A patrol robot watches the floor ahead with a small stereo camera. This bracket sets the camera's angle. 100 a year.

Datum: a point on the front of an upright 2 mm sheet wall.
- The wall has two 3.4 mm holes, 24 mm to each side of the datum, reached only from behind.
- The camera must look 35° below horizontal.
- It is 60 mm wide, 20 mm high and 23 mm deep, and weighs 90 g. Its back has two M3 threads 48 mm apart and, midway, a socket 12 mm across that stands out 6 mm.
- Its lead runs straight back through an 18 mm hole in the wall, centred 37 mm above the datum.
- A window pane stands nearly 39 mm in front of the wall, centred on the datum. Its top leans outward by 6°.
- Other sensors begin 49 mm above the datum.

Screws can only come from behind the wall, so this piece has to hold the threads. In 2 mm steel an M3 thread has four full turns, enough for a 90 g camera, and no nuts are needed. The same thread in soft aluminium sheet would strip sooner. Zinc plating protects it.

It's a 60 mm wide strip, as wide as the camera, cut by laser and bent once by 35°. The foot lies flat on the wall, and its two tapped holes are level with the datum. The bend lies 11 mm above them.

The camera sits 19 mm along the sloping leaf, on two 3.4 mm holes. From there a line straight back from its socket meets the wall about 36 mm up, inside the lead's hole. A 14 mm hole in the leaf clears the socket. The camera's upper front edge stays within 37.5 mm of the wall, and there the leaning pane has moved a little further out.

CAD program (FreeCAD, mm):

```python
"""Camera bracket. The origin is the datum; Y points up the wall, and Z forward from it."""

import math

import FreeCAD as App
import Part
from FreeCAD import Vector


def both(size):
    return -size, size


CLEAR = {3: 3.4, 4: 4.5, 5: 5.5, 6: 6.6, 8: 9.0}
BRACKET_T = 2
BRACKET_W = 60
CAMERA_DIP, CAMERA_KNEE, CAMERA_REACH = 35, 11, 19
CAMERA_LEAN = App.Placement(
    Vector(0, CAMERA_KNEE, BRACKET_T), App.Rotation(Vector(1, 0, 0), CAMERA_DIP)
) * App.Placement(Vector(0, CAMERA_REACH, 0), App.Rotation())
SENSOR_HOLES = [Vector(x, 0, 0) for x in both(24)]


def drill(frame, points, d, depth):
    """Cylinders from the points down along the frame's own Z."""
    return [
        Part.makeCylinder(d / 2, depth, p - Vector(0, 0, depth)).transformed(frame.toMatrix())
        for p in points
    ]


def bent(thickness, width):
    """A bent strip, centred on the YZ plane; the inside radius is one thickness."""
    x = -width / 2
    dip = math.radians(CAMERA_DIP)
    centre = Vector(x, CAMERA_KNEE - thickness * math.tan(dip / 2), 2 * thickness)

    def knee(radius):
        return [
            centre + Vector(0, math.sin(a), -math.cos(a)) * radius
            for a in (0, dip / 2, dip)
        ]

    inner, outer = knee(thickness), knee(2 * thickness)
    tip = CAMERA_LEAN.multVec(Vector(x, 11, 0))
    tip_under = CAMERA_LEAN.multVec(Vector(x, 11, -thickness))
    end, end_under = Vector(x, -9, thickness), Vector(x, -9, 0)
    section = Part.Wire([
        Part.LineSegment(end_under, outer[0]).toShape(),
        Part.Arc(*outer).toShape(),
        Part.LineSegment(outer[2], tip_under).toShape(),
        Part.LineSegment(tip_under, tip).toShape(),
        Part.LineSegment(tip, inner[2]).toShape(),
        Part.Arc(*reversed(inner)).toShape(),
        Part.LineSegment(inner[0], end).toShape(),
        Part.LineSegment(end, end_under).toShape(),
    ])
    return Part.Face(section).extrude(Vector(width, 0, 0))


base = App.Placement(Vector(0, 0, BRACKET_T), App.Rotation())
bracket = bent(BRACKET_T, BRACKET_W)
bracket = bracket.cut(
    drill(base, SENSOR_HOLES, 3, BRACKET_T)
    + drill(CAMERA_LEAN, SENSOR_HOLES, CLEAR[3], BRACKET_T)
    + drill(CAMERA_LEAN, [Vector(0, 0, 0)], 14, BRACKET_T)
)

result = bracket
Part.show(result)
```
